Inside a camera's side cheek a small motor has to turn the swivel axis from 74.25 mm away, through two equal gears in a straight row. Taking the swivel axis and the pocket's floor as datum, the axis carries a stainless gear of module 0.5 with 56 teeth, which stand 0.5 to 3.5 mm above the floor; the motor's pinion has 17 teeth. The pocket is 31 mm wide and 4.4 mm deep under its cover, dry and filled with gas. Each gear between them turns on a fixed 4 mm pin and passes on up to 0.8 N m at a few turns a minute. With two in each camera, 200 are needed a year.

The row fixes the size. From 74.25 mm go the 14 mm pitch radius of the swivel gear and the pinion's 4.25 mm. That leaves 56 mm for two gears of 28 mm pitch diameter, or 56 teeth each. Their 29 mm tips fit the 31 mm pocket, where one large gear would not.

The 3 mm face stands level with the swivel gear's teeth. A 9 mm hub, 4.1 mm long, keeps the gear upright on its pin and leaves 0.3 mm of play under the cover.

At 0.8 N m a tooth carries 0.8 / 0.014 = 57 N, or about 90 MPa. Brass C360 bears that, runs well against stainless teeth and needs no separate bush: the pin sees 114 N, or 7 MPa. The blank is turned, its bore reamed to 4.05 mm, and the teeth hobbed.

The model, in CadQuery:

```python
"""Swivel idler. Its origin lies on its own pin's axis, in the hub's lower end, which runs 0.1 mm above the pocket's floor."""

import math
import cadquery as cq


def polar(radius, angle):
    return radius * math.cos(math.radians(angle)), radius * math.sin(math.radians(angle))


CAMERA_M = 0.5
SWIVEL_TEETH = 56


def teeth(module, count, z0, z1):
    """Involute teeth of 20 degrees, the first on +x, thinned by 0.05 module."""
    pitch, base = module * count / 2, module * count / 2 * math.cos(math.radians(20))
    root, tip = pitch - 1.25 * module, pitch + module
    involute = lambda r: math.sqrt((r / base) ** 2 - 1) - math.acos(base / r)
    half = lambda r: math.degrees((math.pi / 2 - 0.05) / count + involute(pitch) - involute(r))
    middle, step = (root + tip) / 2, 360 / count
    profile = cq.Workplane("XY", origin=(0, 0, z0)).moveTo(*polar(root, -half(root)))
    for k in range(count):
        a = k * step
        profile = (
            profile.threePointArc(polar(middle, a - half(middle)), polar(tip, a - half(tip)))
            .threePointArc(polar(tip, a), polar(tip, a + half(tip)))
            .threePointArc(polar(middle, a + half(middle)), polar(root, a + half(root)))
            .threePointArc(polar(root, a + step / 2), polar(root, a + step - half(root)))
        )
    return profile.close().extrude(z1 - z0)


idler = (
    teeth(CAMERA_M, SWIVEL_TEETH, 0.4, 3.4)
    .union(cq.Workplane("XY").circle(4.5).extrude(4.1))
    .cut(cq.Workplane("XY").circle(4.05 / 2).extrude(4.1))
)

result = idler
```
